- Needed: 20,000 a year, for the lid hinge of a pocket compass.
- Datum: the middle of the hinge line.
- The middle knuckle belongs to the lid. It is 5.8 mm long and turns through 110 degrees.
- Two case knuckles run from 3.0 to 8.1 mm either side of the datum.
- All three are bored 1.25 mm.
- The case knuckles are 1.9 mm in diameter, and their ends stand out of the round case; the pin must stay within that diameter.
- It must not work out endways.
- Load: an open lid forced back with 5 N at its rim puts about 160 N across the middle knuckle.
- Sweat and damp; nothing magnetic.

Nickel silver wire is stiff, resists sweat without a coat that would wear off in the bore, and does not disturb the compass. I cut it from 1.2 mm wire, which leaves 0.05 mm of play in the knuckles.

Both ends are peened after fitting into domed heads, 1.8 mm across and 0.4 mm high. They stay within the knuckles' 1.9 mm and make the finished pin 17 mm long. The 16.2 mm between them just spans the knuckles.

The forced lid shears the pin at two sections: 160 / (2 × 1.13) = 71 MPa. Bending is the harder case. I estimate that the pin starts to yield at about 6 N on the lid's rim, only a little above the load given, and that has to be tested.

The part in OpenSCAD (millimetres):

```openscad
// Hinge pin. Both ends are peened after fitting.

$fn = 96;

HINGE_L = 17;
PIN_HEAD_D = 1.8;
PIN_HEAD_H = 0.4;
PIN_D = 1.2;

head_fillet = PIN_HEAD_H - 0.05;

// Half section of the upper head, with its outer top edge rounded
module head_profile() {
    r = PIN_HEAD_D / 2;
    top = HINGE_L / 2;

    polygon(concat(
        [[0, top - PIN_HEAD_H], [r, top - PIN_HEAD_H]],
        [for (a = [0 : 360 / $fn : 90])
            [r - head_fillet + head_fillet * cos(a),
             top - head_fillet + head_fillet * sin(a)]],
        [[0, top]]
    ));
}

module pin() {
    shank_l = HINGE_L - PIN_HEAD_H; // ends halfway into each head

    rotate_extrude() {
        translate([0, -shank_l / 2])
            square([PIN_D / 2, shank_l]);
        head_profile();
        mirror([0, 1]) head_profile();
    }
}

pin();
```
